- Carries the rear rotor bearing and the circuit boards of a robot joint. Its position must survive removal of the rear cap, or the angle sensors lose their zero.
- Datum z = 0: the cap's seat; z runs toward the motor. The cap's bore, 45 H8, fits over the plate's rim as far as z 1.4.
- Motor barrel: face at z 1.5, bore 38 H6, four M1.6 threads on a 41 circle (30° + 90°), a 2 mm dowel at radius 20.8, 16°.
- Eight M2 cap screws cross on a 42 circle (7.5° + 45°).
- Bearing 6 × 12 × 4 at z 8.5 to 12.5, free to slide, pushed by a spring 2.4 long as fitted (13 N). A rotor cup, bore 16.2, spins round it from z 9.5.
- Spinning magnet, 18 across, z 1 to 3; its holder reaches z 3.8, then an 8 mm shank.
- Winding and its thermistor from z 6.3.
- Boards: face at z -1, three M2 screws at radius 15.3 (90°, 218°, 322°).
- A motor plug, 12.6 × 1.5, passes at y -15.8.

What matters is that one piece ties bearing and sensors to the barrel. It is aluminium 6061-T6, turned with pilot and bearing seat in one chucking, then milled from the rear. Its own four screws and the dowel hold it, and the cap screws pass through open notches, so taking the cap off moves nothing.

The pilot is 37.99 in the 38 bore. The bearing seat is 12.01, so that the outer ring slides under the spring, which rests on a shoulder at z 6.1. The hub round it is 14.6 across: a 1.3 wall, and 0.8 clear of the spinning cup.

A well of 20, down to z 4.6, gives the magnet 1 mm all round and its holder 0.8 in depth. Three posts, 1 high, carry the boards; their uneven spacing lets the boards fit at one angle only. A 14 × 2.4 slot passes the motor plug.

The model, in CadQuery:

```python
"""Rear plate. Carries the rear bearing and both boards. Its own screws and a dowel hold it, so the encoders keep their zero with the cap off.

The part's z = 0 is the cap's seat. A station (..._AT) is measured from the joint's rear face, 17.5 behind that seat."""

import math
import cadquery as cq

BODY_D = 45
BARREL_AT = 19
EDGE = 0.2                                   # broken edges and seams
LEAD = 0.3                                   # lead-in of seats and spigots
SLIP = 0.05                                  # play of the cap on its spigot
REGISTER = 0.01                              # play of the spigots and the seat that line up the rotor's rear bearing
CAP_SCREW_N, CAP_SCREW_PCD, CAP_SCREW_ANGLE = 8, 42, 7.5
M1_6_CLEAR = 1.8
M2 = 2
M2_CLEAR = 2.2
END_BEARING = (6, 12, 4, 8, 10.4)            # MR126-ZZ
STATOR_D = 38
REAR_BEARING_AT = 26
WAVE_GAP = 2.4
PLATE_FLANGE_T, PLATE_PILOT_L = 1.5, 2
PLATE_DISH_D, PLATE_DISH_DEPTH = 25, 2
PLATE_WELL_D, PLATE_WELL_DEPTH, PLATE_WALL = 20, 4.6, 1.3    # room for the encoder magnets
PLATE_HUB_D, PLATE_BORE = 14.6, 9.6
PLATE_SCREW_N, PLATE_SCREW_PCD, PLATE_SCREW_ANGLE = 4, 41, 30    # their heads stand in the cap's scallops
CLOCK_R = 20.8
CLOCK_ANGLE = 16
CLOCK_PLATE_HOLE = 2.1
POST_D, POST_H, POST_R, POST_ANGLES = 4.5, 1, 15.3, (90, 218, 322)    # uneven, so that the boards fit at one angle only
LEAD_SLOT_Y, LEAD_SLOT_L, LEAD_SLOT_W = -15.8, 14, 2.4    # the motor plug passes through it
PLATE_AT = BARREL_AT - PLATE_FLANGE_T


def polar(r, angle):
    return r * math.cos(math.radians(angle)), r * math.sin(math.radians(angle))


def circle_of(pcd, count, first=0):
    return [polar(pcd / 2, first + 360 * k / count) for k in range(count)]


POSTS = [polar(POST_R, a) for a in POST_ANGLES]
PLATE_SCREWS = circle_of(PLATE_SCREW_PCD, PLATE_SCREW_N, PLATE_SCREW_ANGLE)
CLOCK = polar(CLOCK_R, CLOCK_ANGLE)
PLATE_T = PLATE_FLANGE_T + PLATE_PILOT_L  # z = 0 is the face that the cap seats on
PLATE_L = REAR_BEARING_AT + END_BEARING[2] - PLATE_AT
WAVE_Z = REAR_BEARING_AT - WAVE_GAP - PLATE_AT
REAR_SEAT_D = END_BEARING[1] + REGISTER  # the bearing slides, greased, under the wave spring's push
PLATE_PILOT_D = STATOR_D - REGISTER
PLATE_RIM_D = BODY_D - SLIP
PLATE_CUP_D, PLATE_CUP_Z = PLATE_WELL_D + 2 * PLATE_WALL, PLATE_WELL_DEPTH + PLATE_WALL    # outside of the well
# (diameter, z)
PLATE_OUTLINE = [
    (PLATE_DISH_D, 0),
    (PLATE_RIM_D - 2 * EDGE, 0), (PLATE_RIM_D, EDGE),
    (PLATE_RIM_D, PLATE_FLANGE_T), (PLATE_PILOT_D, PLATE_FLANGE_T),
    (PLATE_PILOT_D, PLATE_T - LEAD), (PLATE_PILOT_D - 2 * LEAD, PLATE_T),
    (PLATE_CUP_D, PLATE_T),
    (PLATE_CUP_D, PLATE_CUP_Z - EDGE), (PLATE_CUP_D - 2 * EDGE, PLATE_CUP_Z),
    (PLATE_HUB_D, PLATE_CUP_Z),
    (PLATE_HUB_D, PLATE_L - EDGE), (PLATE_HUB_D - 2 * EDGE, PLATE_L),
    (REAR_SEAT_D + 2 * LEAD, PLATE_L), (REAR_SEAT_D, PLATE_L - LEAD),
    (REAR_SEAT_D, WAVE_Z), (PLATE_BORE, WAVE_Z),
    (PLATE_BORE, PLATE_WELL_DEPTH), (PLATE_WELL_D, PLATE_WELL_DEPTH),
    (PLATE_WELL_D, PLATE_DISH_DEPTH), (PLATE_DISH_D, PLATE_DISH_DEPTH),
]
PLATE_NOTCH_W = M2_CLEAR + EDGE

body = (
    cq.Workplane("XZ")
    .polyline([(d / 2, z) for d, z in PLATE_OUTLINE])
    .close()
    .revolve(360, (0, 0, 0), (0, 1, 0))
)
posts = cq.Workplane("XY").pushPoints(POSTS).circle(POST_D / 2).extrude(-POST_H)

notches = (
    cq.Workplane("XY")
    .polarArray((CAP_SCREW_PCD + PLATE_NOTCH_W) / 2, CAP_SCREW_ANGLE, 360, CAP_SCREW_N)
    .slot2D(2 * PLATE_NOTCH_W, PLATE_NOTCH_W)
    .extrude(PLATE_T)
)
lead_slot = (
    cq.Workplane("XY")
    .center(0, LEAD_SLOT_Y)
    .slot2D(LEAD_SLOT_L, LEAD_SLOT_W)
    .extrude(PLATE_T)
)
holes = (
    cq.Workplane("XY", origin=(0, 0, -POST_H))
    .pushPoints(POSTS).circle(M2 / 2)
    .pushPoints(PLATE_SCREWS).circle(M1_6_CLEAR / 2)
    .pushPoints([CLOCK]).circle(CLOCK_PLATE_HOLE / 2)
    .extrude(POST_H + PLATE_T)
)

result = body.union(posts).cut(notches).cut(lead_slot).cut(holes)
```
